Horizontal plate joining the parts of a carriage that runs under a beam. Origin: carriage centre; x along the beam, y rearwards.

- Beam: y ±30, passing 4 mm above the plate.
- Above: face plate, M6 at x ±140 and ±166, y -66; mast, M8 at (0, -87); tank, M6 at x ±75, y 125 and 155, its 54 mm hose way at (25, 131).
- Below: column 60 x 60 at (0, -42), M8 cores 30 apart; its gussets, M8 at x ±75, y -57 and -27; air launcher 64 square at (15, -172), M6 44 apart; drive at (-60, 60.5), M6 80 x 24 apart, its 33 mm pinion passing up and shifting 1.2 each way; earth stud, M6 at (-76, 105).
- Pinion guard: M4, 27 either side of the pinion.
- At travel's end: uprights beyond x ±140, y ±30, which the plate's ends pass in front and behind; brackets beyond x ±100, y -29 to -1; stop pads at x ±54, y 4 to 26. Overrun 6.

Launcher kicks up 670 N; drive pushes 900 N. Twenty yearly.

Everything meets in one level, so one flat plate does it: 12 mm 6061, routed in one set-up, with threads tapped in a jig and black anodising. A welded bracket would need machining afterwards to keep column and launcher parallel.

The launcher sits on a tongue 68 mm wide. Its kick, 100 mm in front of the face plate, gives 670 x 100 / (68 x 12² / 6) = 41 MPa, which leaves room for shock.

With 4 mm under the beam, the column's M8 screws are countersunk. The gussets, drive, guard and earth stud use threads in the plate, so no nuts are needed there.

Anodising insulates, and over the earth stud's thread and seat it would leave the carriage with no earth to rely on. That M6 thread, and a 14 mm circle round it on the underside, are therefore masked before anodising and left bare, so that the stud's 12 mm end sits wholly on bare metal.

The plate is 356 mm wide at the face plate but narrows under the beam. At ±85 mm it clears the brackets by 9 mm even after the overrun. At ±48 mm its edges meet the stop pads exactly 6 mm past the travel.

A 40 mm bore passes the pinion with 3.5 mm all round, more than its 1.2 mm shift.

The part in OpenSCAD (millimetres):

```openscad
// Carriage saddle.

$fn = 96;
eps = 0.01;

CLEARANCE_6 = 6.6;
CLEARANCE_8 = 9;
COUNTERSINK_8 = 18;  // ISO 10642
PLATE = 12;
LEAD_IN = 0.5;

CELL = 30;
SLOT_AT = CELL / 2;  // slots off the middle of a 60 face
HALF = CELL;         // half that face
GUSSET_HOLE = 45;
BRACKET = 40;

X_GUIDE_HEIGHT = 30;  // linear guide HGH20CA, 20 mm profile rail
OVERRUN = 6;
STOP_L = 40;
STOP_PAD = 6;
UPRIGHT_X = 1270;
X_REACH = 1100;
X_STOP = UPRIGHT_X - HALF - BRACKET - STOP_L - STOP_PAD;  // under the beam, where the stop block leans on a corner bracket
MODULE = 1.5;
TEETH = 20;
RACK_H = 17;
PINION_R = MODULE * TEETH / 2;
PINION_AT = [-60, HALF + RACK_H - MODULE + PINION_R];
GEARBOX_PILOT = 40;
MOUNT_SCREWS = [80, 24];
CARRIAGE_W = 356;
NECK_W = 170;
FACE_BACK = -HALF - X_GUIDE_HEIGHT;
FRONT = FACE_BACK - PLATE;
COLUMN_Y = FRONT + HALF;
MAST_Y = FRONT - CELL / 2;
EARTH_AT = [-76, 105];  // its thread, and a circle of 14 round it on the underside, are masked from the anodising
TANK_Y = 140;
TANK_FEET = 75;
LINE = [SLOT_AT, FRONT - 100];
VALVE_W = 64;
VALVE_SQUARE = 44;

function grid(xs, ys) = [for (x = xs, y = ys) [x, y]];
function pair(span, middle = 0) = [middle - span / 2, middle + span / 2];

FACE_SCREW_X = [-166, -140, 140, 166];
SADDLE_NOTCH = [-HALF - 6, HALF + 3];
SADDLE_REAR = 83;
SADDLE_TAIL = 168;
TONGUE = VALVE_W / 2 + 2;
BUFFER_X = X_STOP - X_REACH - OVERRUN;  // the waist's sides meet the stop pads
BUFFER_Y = -6;

// corners as [x, y, radius]
SADDLE_SIDE = [
    [CARRIAGE_W / 2, FRONT, 2],
    [CARRIAGE_W / 2, SADDLE_NOTCH[0], 4],
    [NECK_W / 2, SADDLE_NOTCH[0], 8],
    [NECK_W / 2, BUFFER_Y, 4],
    [BUFFER_X, BUFFER_Y, 7],
    [BUFFER_X, SADDLE_NOTCH[1], 7],
    [CARRIAGE_W / 2, SADDLE_NOTCH[1], 4],
    [CARRIAGE_W / 2, SADDLE_REAR, 4],
    [NECK_W / 2, SADDLE_REAR, 8],
    [NECK_W / 2, SADDLE_TAIL, 8]
];
SADDLE_OUTLINE = concat(
    [
        [LINE.x - TONGUE, FRONT, 8],
        [LINE.x - TONGUE, LINE.y - TONGUE, 4],
        [LINE.x + TONGUE, LINE.y - TONGUE, 4],
        [LINE.x + TONGUE, FRONT, 8]
    ],
    SADDLE_SIDE,
    [for (i = [len(SADDLE_SIDE) - 1 : -1 : 0])
        [-SADDLE_SIDE[i][0], SADDLE_SIDE[i][1], SADDLE_SIDE[i][2]]]
);

SADDLE_COLUMN = grid(pair(CELL), pair(CELL, COLUMN_Y));
SADDLE_GUSSETS = grid(pair(2 * (HALF + GUSSET_HOLE)), pair(CELL, COLUMN_Y));
SADDLE_FACE = grid(FACE_SCREW_X, [FRONT + PLATE / 2]);
SADDLE_MAST = [[0, MAST_Y]];
SADDLE_VALVE = grid(pair(VALVE_SQUARE, LINE.x), pair(VALVE_SQUARE, LINE.y));
SADDLE_MOUNT = concat(
    grid(pair(MOUNT_SCREWS[0], PINION_AT.x), pair(MOUNT_SCREWS[1], PINION_AT.y)),
    [EARTH_AT]
);
HOOD_W = 68;
SADDLE_HOOD = grid(pair(HOOD_W - 14, PINION_AT.x), [PINION_AT.y]);
SADDLE_TANK = grid(pair(2 * TANK_FEET), pair(30, TANK_Y));
SADDLE_WAY = [25, TANK_Y - 9];
SADDLE_WAY_D = 54;

function unit(v) = v / norm(v);

// The arc that rounds the square corner p between its neighbours a and b.
function corner(a, p, b, r, steps = $fn / 4) =
    let (u = unit(a - p), v = unit(b - p), centre = p + r * (u + v))
    [for (i = [0 : steps])
        let (t = 90 * i / steps)
        centre - r * (v * cos(t) + u * sin(t))];

function xy(c) = [c[0], c[1]];

// A polygon whose square corners carry a radius.
module outline(corners) {
    n = len(corners);
    polygon([
        for (i = [0 : n - 1])
            each corner(xy(corners[(i + n - 1) % n]), xy(corners[i]),
                        xy(corners[(i + 1) % n]), corners[i][2])
    ]);
}

module drill(spots, d) {
    for (p = spots)
        translate([p.x, p.y, -eps])
            cylinder(h = PLATE + 2 * eps, d = d);
}

// Through holes with a 45 degree mouth in the top face.
module countersunk(spots, d, mouth) {
    depth = (mouth - d) / 2;
    drill(spots, d);
    for (p = spots)
        translate([p.x, p.y, PLATE - depth])
            cylinder(h = depth + eps, r1 = d / 2, r2 = mouth / 2 + eps);
}

// A bore with a lead-in.
module seat(at, d) {
    countersunk([at], d, d + 2 * LEAD_IN);
}

difference() {
    linear_extrude(PLATE) outline(SADDLE_OUTLINE);
    seat(PINION_AT, GEARBOX_PILOT);
    seat(SADDLE_WAY, SADDLE_WAY_D);
    countersunk(SADDLE_COLUMN, CLEARANCE_8, COUNTERSINK_8);
    drill(SADDLE_GUSSETS, 8);  // M8
    drill(SADDLE_FACE, CLEARANCE_6);
    drill(SADDLE_MAST, CLEARANCE_8);
    drill(SADDLE_VALVE, CLEARANCE_6);
    drill(SADDLE_MOUNT, 6);  // M6
    drill(SADDLE_HOOD, 4);  // M4
    drill(SADDLE_TANK, CLEARANCE_6);
}
```
